Two work lamps light the boom from the front wall of the engine hood. Please design what they stand on; we build 60 rigs a year.

The wall is upright, 3 mm sheet, and the seat for the lamps is 1,215 mm above the ground. Each lamp weighs 0.45 kg, has an M8 stud 18 mm long, and stands 80 mm ahead of the wall, 160 mm either side of the middle. Its body is 64 mm deep and 90 mm wide. Leads come through the wall 240 mm either side of the middle, 40 mm below the seat. A hatch lid on the same wall ends at 1,160 mm and must come off forward. Expect 5 g of shaking, rain and dust.

Both lamps sit on one flat plate welded along the wall, since a single 420 mm seam holds it straighter than two small brackets would. It is laser cut from 6 mm S235 and needs no fold.

The plate is 120 mm deep, so it reaches 8 mm past the lamp bodies, and its ends stand 5 mm beyond them. They stop 30 mm short of the leads, which can come up round them. The front corners have 20 mm radii, as people reach past them to the hatch.

Two 9 mm holes take the studs, which leave 12 mm below the plate for a lock nut. Strength does not set the thickness: two lamps at 5 g give 44 N x 80 mm / 2,520 mm³, about 1.4 MPa. The underside is at 1,209 mm, 49 mm above the hatch lid.

The part in build123d (millimetres):

```python
"""Lamp shelf."""

from build123d import *

CAP_T = 6
CLEAR = {4: 4.5, 5: 5.5, 6: 6.6, 8: 9, 10: 11, 12: 13.5, 16: 17.5}  # clearance holes
SHELF_DEPTH = 120
LAMP_Y = 160
CUT = Mode.SUBTRACT


def outline(*corners, mode=Mode.ADD):
    """A polygon in the open sketch; a corner's third number is its radius."""
    face = Face(Wire.make_polygon([corner[:2] for corner in corners]))
    for x, y, *radius in corners:
        if radius:
            face = face.fillet_2d(radius[0], [face.vertices().sort_by_distance((x, y, 0))[0]])
    add(face, mode=mode)


def holes(d, *places, mode=CUT):
    with Locations(*places):
        Circle(d / 2, mode=mode)


def grid(w, h, centre=(0, 0)):
    """The corners of a bolt pattern; a pair, if one size is 0."""
    return [(centre[0] + u, centre[1] + v) for u in sorted({-w / 2, w / 2}) for v in sorted({-h / 2, h / 2})]


with BuildPart() as shelf:
    with BuildSketch():
        outline((0, -LAMP_Y - 50), (SHELF_DEPTH, -LAMP_Y - 50, 20), (SHELF_DEPTH, LAMP_Y + 50, 20), (0, LAMP_Y + 50))
        holes(CLEAR[8], *grid(0, 2 * LAMP_Y, (SHELF_DEPTH - 40, 0)))
    extrude(amount=-CAP_T)

result = shelf.part
```
